On a hospital cart, each front wheel turns on a fixed 20 mm axle. Something must stop the wheel from sliding inward against the frame.

- Measured from the frame's outer face, the hub's inner face is nominally 46 mm out
- The hub's face is nylon, 48 mm across, with a 20 mm bore
- The frame is welded and coated and the hub swells with moisture, so the gap can come out up to 1 mm smaller
- The wheel must still turn freely then
- Side thrust from the wheel: up to 300 N
- Indoors, with damp floors
- Two per cart, 300 a year

This is a distance piece, so a length of steel tube does the job. It slips over the axle and is held captive between frame and hub, with no fastening of its own.

Length is the one size that matters. The gap is 46 mm and may shrink by 1 mm; at 44.8 mm the piece leaves 1.2 mm of end play, and 0.2 mm in the worst case. A cut 0.3 mm too long would clamp the wheel then, so the length is 44.8 mm +0/−0.5, measured over the zinc.

The bore is 21 mm, which passes over the 20 mm axle even with a slight saw burr. At 25 mm outside, the wall is 2 mm and bears well inside the 48 mm hub face. Under 300 N its 145 mm² of section sees 2 MPa.

S235 tube is sawn to length, deburred at both ends, as the nylon hub turns against one of them, and zinc plated against damp. Nothing needs turning.

The part in build123d (millimetres):

```python
"""Axle spacer."""

from build123d import *

AXLE_D = 20
WHEEL_Y = 182
HUB_IN = 1
WHEEL_PLAY = 1.2  # between each hub and its spacer: room for the welded frame's width, its coat and the nylon's swelling
FLOOR_Y = 137


def turned(profile):
    """Revolves a profile of (diameter, z) points about z; a third number is the corner's chamfer."""
    with BuildSketch(Plane.XZ) as section:
        Polygon(*chamfered(profile), align=None)
    revolve(section.sketch, Axis.Z)


def chamfered(profile):
    """The (radius, z) points of a turned profile with its chamfers worked out."""
    points, out = [Vector(p[0] / 2, p[1]) for p in profile], []
    for k, (point, given) in enumerate(zip(points, profile)):
        beside = (points[k - 1], points[(k + 1) % len(points)])
        out += [point + (p - point).normalized() * given[2] for p in beside] if len(given) > 2 else [point]
    return [(p.X, p.Y) for p in out]


def ring(bore, outside, length, edge=None):
    edge = (edge,) if edge else ()
    return [(bore, 0), (outside, 0, *edge), (outside, length, *edge), (bore, length)]


AXLE_SPACER = (AXLE_D + 1, 25, WHEEL_Y + HUB_IN - FLOOR_Y - WHEEL_PLAY)

with BuildPart() as spacer:
    turned(ring(*AXLE_SPACER))

result = spacer.part
```
